Steering arm for a small servo, which must yield when the wheels are knocked. Datum: output axis, shaft's end at z = 0, arm along +x. Millimetres.

- Below: a nylon hub, Ø8, from z −2.2, with a land at 0.7. Outside Ø6.64 it has two lobes, at 0° and 180°. Their flanks fall from a projected crest at z 3.29 by 1.15 per 30°, for 65° each way.
- Centre: a fixed Ø2.77 sleeve, z 0–9, under a Ø8 washer.
- Spring: Ø6.4 outside, Ø4.4 inside; 6.6 long at rest (35 N), pressing from the washer. The arm's lift must end at 1.15.
- Ball stud: M2.5 shank 4.3 long, threaded from 1.1 above its Ø5.4 flange. Seat at x 13, z −2.95, facing down; the ball hangs 4.2 below.
- Servo's roof, under the arm's swing: z −3.05, out to 9.1 from the axis. Beside the swing it reaches 11.1 out, with a dome up to z −2.65.

The link pulls sideways with 15 N at stall, 20 N in a knock, rarely 35 N. No grease. 100,000 a year.

The arm slides on nylon and on a steel sleeve without grease, so I mould it in acetal.

The ball hangs far below the spring, and a sideways pull tries to tip the arm. A guide inside the spring counters that: 7 mm long, bored 2.82 mm for 0.05 mm of play on the sleeve, and 4.3 mm outside. Its top stands 1.15 mm below the washer and so ends the lift.

The spring drops into a 6.7 mm cup. Hollows for the hub's lobes cut its floor free on two sides, so the floor is 1.6 mm thick. The hollows follow the lobes' helical flanks, for contact face to face at every angle. At rest all four flanks bear; once the arm turns, only one on each lobe does, over a face that shrinks with the turn.

From the cup a leg cranks down to a plate 2.85 mm thick and 6.2 mm wide. Gussets stiffen the corners, and coring underneath avoids a thick lump. A boss brings the tapped length to 3.85 mm at the stud. The plate clears the roof by 1.1 mm.

The model, in build123d:

```python
"""Saver arm. Heights count from the servo's base: the shaft's end, z = 0 in the brief, lies at 32.35 here."""

import math
from build123d import *

WALL, DRAFT, FIT, INSIDE_R, RUN_IN = 1.05, 0.5, 0.05, 0.3, 0.2  # RUN_IN: how far the lobes' ramp is drawn past land and crest
SHOULDER = 26.15
LEAD_IN, FINE_LEAD_IN = 0.3, 0.15  # the fine one where the wall has no room for more
HUB_Z = 30.15
HUB_D = 8.0
CAM_LOW = 33.15
LOBE_ANGLE = 65
LOBE_BORE = 6.64
SAVER_TRAVEL, SAVER_LIFT = 30, 1.15  # then the arm's guide meets the washer
SLEEVE_D = 2.77
SLEEVE_PLAY = 0.05
GUIDE_D = 4.3
CUP_D, CUP_BORE, CUP_TOP = 8.7, 6.7, 39.3
SPRING_SEAT = 34.75
WASHER_Z = 41.35
ARM_R, ARM_W, ARM_TOP, ARM_UNDER, ARM_BOSS_Z, ARM_EDGE_R = 13.0, 6.2, 33.25, 30.4, 29.4, 0.35
LEG_BACK, LEG_FRONT, LEG_KNEE, HEEL_R, LEG_PLAY = 3.4, 6.2, 36.4, 1.5, 0.1
ROOT_TOP, ROOT_X, GUSSET_T, GUSSET_L, GUSSET_H = 38.2, 4.4, 0.75, 1.4, 1.2
SCOOP_X, SCOOP_Z = 4.6, 37.1
CORING_W, CORING_FROM, CORING_TO, CORING_DEPTH = 3.6, 6.2, 9.2, 1.2
STUD_D = 2.5
GUIDE_TOP = WASHER_Z - SAVER_LIFT
CAM_RISE = SAVER_LIFT / SAVER_TRAVEL  # mm a degree
CAM_CREST = CAM_LOW + LOBE_ANGLE * CAM_RISE
FROM_BASE = (Align.CENTER, Align.CENTER, Align.MIN)
FROM_TOP = (Align.CENTER, Align.CENTER, Align.MAX)
FROM_LEFT = (Align.MIN, Align.CENTER)
FROM_RIGHT = (Align.MAX, Align.CENTER)


def up_from(z, x=0):
    return Plane((x, 0, z), x_dir=(1, 0, 0), z_dir=(0, 0, 1))


def down_from(z, x=0):
    return Plane((x, 0, z), x_dir=(1, 0, 0), z_dir=(0, 0, -1))


def lean(height):
    """How far a drafted wall moves over this height."""
    return height * math.tan(math.radians(DRAFT))


def drafted(outline, start, end, angle=DRAFT):
    """The outline, extruded from one height to another and narrowing on its way."""
    plane = Plane.XY.offset(start)
    with BuildPart() as prism:
        with BuildSketch(plane):
            add(outline)
        extrude(amount=end - start)
        draft(prism.faces().filter_by(Plane.XY, reverse=True), plane, math.copysign(angle, end - start))
    return prism.part


def below_cam(land, bore):
    """All that lies under the saver's cam face: a flat land, and outside the bore two V lobes along the arm.
    Their flanks are helical, so that hub and arm bear face to face at every angle."""
    foot = land - RUN_IN
    height = CAM_CREST + RUN_IN - foot
    with BuildPart(mode=Mode.PRIVATE) as ramp:
        with BuildLine() as path:
            Helix(360 * CAM_RISE, height, bore / 2, center=(0, 0, foot))
        with BuildSketch(Plane.XZ), Locations((GUIDE_D / 2, foot)):
            Rectangle(CUP_D / 2, height + WALL, align=(Align.MIN, Align.MAX))
        sweep(path=path.line, is_frenet=True)
    with BuildPart(mode=Mode.PRIVATE) as flank:
        add(ramp.part, rotation=(0, 0, (foot - CAM_CREST) / CAM_RISE))
        split(bisect_by=Plane.XZ)
    with BuildPart() as cam:
        with PolarLocations(0, 2):
            add(flank.part)
        mirror(about=Plane.XZ)
        with Locations((0, 0, SHOULDER)):
            Cylinder(bore / 2, WASHER_Z - SHOULDER, align=FROM_BASE, mode=Mode.SUBTRACT)
            Box(2 * CUP_D, 2 * CUP_D, land - SHOULDER, align=FROM_BASE)
    return cam.part


def under_arm():
    """All that lies under the arm's heel and plate, beside the stud's boss."""
    back = LEG_BACK - FINE_LEAD_IN
    with BuildPart() as room:
        with BuildSketch(Plane.XZ):
            with BuildLine():
                RadiusArc((back, ARM_UNDER + HEEL_R), (back + HEEL_R, ARM_UNDER), -HEEL_R)
                Polyline((back + HEEL_R, ARM_UNDER), (ARM_R, ARM_UNDER), (ARM_R, SHOULDER), (back, SHOULDER), (back, ARM_UNDER + HEEL_R))
            make_face()
        extrude(amount=CUP_D, both=True)
        with BuildSketch(up_from(ARM_BOSS_Z, ARM_R)):
            Circle(ARM_W / 2 + FIT)
        extrude(amount=ARM_UNDER - ARM_BOSS_Z, mode=Mode.SUBTRACT)
    return room.part


def under_cup():
    """The hub's room: all under the cam face, but for the arm's leg."""
    with BuildPart() as room:
        with BuildSketch(mode=Mode.PRIVATE) as plan:
            Circle(HUB_D / 2 + LEG_PLAY + lean(HUB_Z - SHOULDER))
            with Locations((LEG_BACK, 0)):
                Rectangle(CUP_D, 2 * CUP_D, align=FROM_RIGHT)
        add(drafted(plan.sketch, SHOULDER, ROOT_TOP))
        add(below_cam(CAM_LOW, LOBE_BORE - 2 * FIT), mode=Mode.INTERSECT)
    return room.part


tip, between_gussets, cup_h = ARM_R + ARM_W, ARM_W - 2 * GUSSET_T, CUP_TOP - CAM_LOW + LEG_PLAY
with BuildPart() as arm:
    # Cranked arm
    with BuildSketch(mode=Mode.PRIVATE) as plan, Locations((ARM_R / 2, 0)):
        SlotCenterToCenter(ARM_R, ARM_W)
    add(drafted(plan.sketch, ARM_BOSS_Z, CUP_TOP))
    fillet(arm.edges().group_by(Axis.Z)[0], ARM_EDGE_R)
    with BuildSketch(Plane.XZ) as over:
        Polygon((-ARM_W, ROOT_TOP), (ROOT_X, ROOT_TOP), (LEG_FRONT, LEG_KNEE), (LEG_FRONT + FIT, ARM_TOP + GUSSET_H),
                (LEG_FRONT + GUSSET_L, ARM_TOP), (tip, ARM_TOP), (tip, WASHER_Z), (-ARM_W, WASHER_Z), align=None)
        fillet(over.vertices().filter_by_position(Axis.X, 0, ARM_R), 2 * ARM_EDGE_R)
    extrude(amount=ARM_W, both=True, mode=Mode.SUBTRACT)
    top = arm.faces().filter_by(lambda f: f.center().Z > ARM_TOP - 0.01 and abs(f.center().Y) < 0.01 and f.normal_at().Z > 0.02)
    fillet([e for e in top.edges() if abs(e.center().Y) > 1 or not 0 < e.center().X < ARM_R], ARM_EDGE_R)
    # Hollows between the two pairs of gussets
    with BuildSketch(Plane.XZ):
        Polygon((LEG_FRONT + FIT, ARM_TOP), (ARM_R, ARM_TOP), (ARM_R, LEG_KNEE), (LEG_FRONT + FIT - lean(LEG_KNEE - ARM_TOP), LEG_KNEE), align=None)
    extrude(amount=between_gussets / 2, both=True, mode=Mode.SUBTRACT)
    with BuildPart(mode=Mode.SUBTRACT):
        with BuildSketch(Plane.XZ):
            Polygon((SCOOP_X, SCOOP_Z), (LEG_FRONT, LEG_KNEE), (LEG_FRONT, CUP_TOP), (SCOOP_X, CUP_TOP), align=None)
        extrude(amount=ARM_W, both=True)
        with BuildSketch(up_from(ARM_TOP, SCOOP_X)):
            RectangleRounded(ARM_W, between_gussets, 2 * ARM_EDGE_R, align=FROM_LEFT)
        extrude(amount=CUP_TOP - ARM_TOP, mode=Mode.INTERSECT)
    # Spring cup
    with Locations((0, 0, CUP_TOP)):
        Cone(CUP_D / 2, CUP_D / 2 - lean(cup_h), cup_h, align=FROM_TOP)
    fillet(arm.edges().group_by(Axis.Z)[-1], ARM_EDGE_R)
    with BuildSketch(down_from(CUP_TOP)):
        Circle(CUP_BORE / 2)
    extrude(amount=CUP_TOP - SPRING_SEAT, taper=DRAFT, mode=Mode.SUBTRACT)
    with Locations((0, 0, CUP_TOP)):
        Cone(CUP_BORE / 2 - FIT, CUP_BORE / 2 + FINE_LEAD_IN, FINE_LEAD_IN + FIT, align=FROM_TOP, mode=Mode.SUBTRACT)
    add(under_cup(), mode=Mode.SUBTRACT)
    add(under_arm(), mode=Mode.SUBTRACT)
    # Guide that rides on the sleeve inside the spring, and keeps the arm square against the link's pull
    bore_r = (SLEEVE_D + SLEEVE_PLAY) / 2
    with BuildSketch(up_from(SPRING_SEAT)):
        Circle(GUIDE_D / 2)
    extrude(amount=GUIDE_TOP - SPRING_SEAT, taper=DRAFT)
    with Locations((0, 0, CAM_LOW)):
        Cylinder(bore_r, GUIDE_TOP - CAM_LOW, align=FROM_BASE, mode=Mode.SUBTRACT)
        Cone(bore_r + FINE_LEAD_IN, bore_r, LEAD_IN, align=FROM_BASE, mode=Mode.SUBTRACT)
    # Coring under the plate
    with BuildSketch(up_from(ARM_UNDER, CORING_FROM)):
        RectangleRounded(CORING_TO - CORING_FROM, CORING_W, 2 * INSIDE_R, align=FROM_LEFT)
    extrude(amount=CORING_DEPTH, mode=Mode.SUBTRACT)
    with Locations((ARM_R, 0, ARM_BOSS_Z)):
        Cylinder(STUD_D / 2, ARM_TOP - ARM_BOSS_Z, align=FROM_BASE, mode=Mode.SUBTRACT)

result = arm.part
```
